Design an incubator cabinet's sides and roof; an inner frame carries the stack. Datum: middle of the lower front edge, x sideways, y back, z up.

- It goes on from above, over rails with tops at z 528.8, outer edges at x ±528 and rear ends at y 715.
- Floor pan sides end at z 83; corner posts and rear cover lie outside x ±533.8. Front frame y 2.7, rear cover y 723.8.
- 3.5 mm tapping screws each side, (y, z): 66 and 577 at 184.5, 345.5, 506.5; 705, 515.
- Latch bracket screws: 86.1, 469.6 and 113.9, 472.4. Latch pull: 37 N, 13 mm off the wall.
- Right wall: tubes of 17.5 mm at 153, 166 and 14.5 mm at 151, 131.
- Roof, (x, y): M6 pin ends ±518, 35; M6 bolts ±518, 690; M4 earth stud 400, 685.
- Service access: sides open before y 56 below z 515, behind y 590 below z 504.

Wiped with 70% ethanol. 600 yearly.

With no stack load in its walls, this is a skin that must go on from above and come out flat and wipeable. I bend both walls and the roof from one sheet of 1.2 mm DC01. The long upper edges are then bends, with no seam to catch dirt.

- **Fit.** The roof lies on the rails. The walls end at z 83.5, half a millimetre above the pan.
- **Service openings.** The walls are cut away at the front corners and at the back. A 15 mm strip stays at the front and a 26 mm one at the back. The roof's rear edge turns down 20 mm to keep it straight.
- **Roof holes.** The right pin gets a round 6.6 mm hole, which places the roof. The bolts, 655 mm behind the pins, get 9 mm to allow for the welded frame. The pins need such room too: they stand 1036 mm apart, and two round holes would give each 0.3 mm of play, so a frame more than 0.6 mm too wide or narrow would keep one out. The left pin's hole is therefore a slot of 6.6 x 9.6 mm, long way along x, which gives that pin 1.8 mm each way. With the right pin's 0.3 mm, the pins take a frame 2.1 mm too wide or narrow. The bolts have 1.5 mm each way, so with the roof square the frame's limit is 0.3 + 1.5 = 1.8 mm.
- **Tubes.** Their holes are 0.5 mm undersize, for a tight fit.

Laser cutting makes every opening in the flat, and powder coat protects the steel. The coat insulates, so the roof's underside is masked for 12 mm across at the earth stud, and the earth joint sits on bare steel.

The part in CadQuery (millimetres):

```python
"""Shell."""

import math

import cadquery as cq

HALF, DEPTH, HEIGHT = 535, 725, 530
SKIN = 1.2
PAN = 1.5
SIDE, FACE, BACK = HALF - SKIN, SKIN + PAN, DEPTH - SKIN
PAN_TOP = 83
SIDE_END = 590
BAY = 56
SCREW_Z = [HEIGHT / 2 + 161 * k for k in (-1.5, -0.5, 0.5, 1.5)]
POST_SCREWS = [(66, z) for z in SCREW_Z]
COVER_SCREWS = [(577, z) for z in SCREW_Z] + [(705, 15), (705, HEIGHT - 15)]
PILOT = 2.8
PORTS = [(153, 166, 17), (151, 131, 14)]  # y, z, diameter
PIN_X = 518
PIN_Y = 35
PIN_SLOT = (9.6, 6.6)  # for the left pin: it takes the welded frame's scatter
BOLT_Y = DEPTH - PIN_Y
LATCH_AT = (547, 100, 471)
KEEPER_AT = (-25, 458)
SHELL_EARTH_AT = (400, 685)
BOTH = (-1, 1)


def block(xs, ys, zs):
    centre = tuple(sum(v) / 2 for v in (xs, ys, zs))
    return cq.Workplane("XY", origin=centre).box(*(b - a for a, b in (xs, ys, zs)))


def mirrored(points):
    return [(s * x, y) for s in BOTH for x, y in points]


def latch_point(u):
    """The (y, z) at u from the latch's pin towards the keeper."""
    dy, dz = KEEPER_AT[0] - LATCH_AT[1], KEEPER_AT[1] - LATCH_AT[2]
    length = math.hypot(dy, dz)
    return (LATCH_AT[1] + u * dy / length, LATCH_AT[2] + u * dz / length)


low = PAN_TOP + 0.5
inner_radius, outer_radius = SKIN, 2 * SKIN

# Top and sides, bent from one sheet
top_edges = "|Y and >Z"
wrap = block((-SIDE, SIDE), (FACE, BACK - 4), (low, HEIGHT)).edges(top_edges).fillet(outer_radius)
wrap = wrap.cut(
    block((SKIN - SIDE, SIDE - SKIN), (FACE, BACK - 4), (low, HEIGHT - SKIN))
    .edges(top_edges)
    .fillet(inner_radius)
)

# Lip bent down at the back
back_edge = "|X and >Y and >Z"
lip_xs = (4 - SIDE, SIDE - 4)
lip = block(lip_xs, (SIDE_END, BACK), (HEIGHT - 20, HEIGHT)).edges(back_edge).fillet(outer_radius)
lip = lip.cut(
    block(lip_xs, (SIDE_END, BACK - SKIN), (HEIGHT - 20, HEIGHT - SKIN))
    .edges(back_edge)
    .fillet(inner_radius)
)

shell = (
    wrap.union(lip)
    .cut(block((-HALF, HALF), (SIDE_END, DEPTH), (0, HEIGHT - 26)))
    .cut(block((-HALF, HALF), (0, BAY), (0, HEIGHT - 15)))
)

# Holes in the sides
latch = [latch_point(u) for u in (-14, 14)]
pilots = [q for q in POST_SCREWS + COVER_SCREWS if q[1] > PAN_TOP] + latch
shell = shell.cut(cq.Workplane("YZ").pushPoints(pilots).circle(PILOT / 2).extrude(HALF, both=True))
for y, z, d in PORTS:
    shell = shell.cut(cq.Workplane("YZ").center(y, z).circle(d / 2).extrude(HALF))

# Holes in the top
for d, points in (
    (6.6, [(PIN_X, PIN_Y)]),
    (9, mirrored([(PIN_X, BOLT_Y)])),
    (4, [SHELL_EARTH_AT]),
):
    shell = shell.cut(cq.Workplane("XY").pushPoints(points).circle(d / 2).extrude(HEIGHT + 1))
shell = shell.cut(cq.Workplane("XY").center(-PIN_X, PIN_Y).slot2D(*PIN_SLOT).extrude(HEIGHT + 1))

result = shell
```
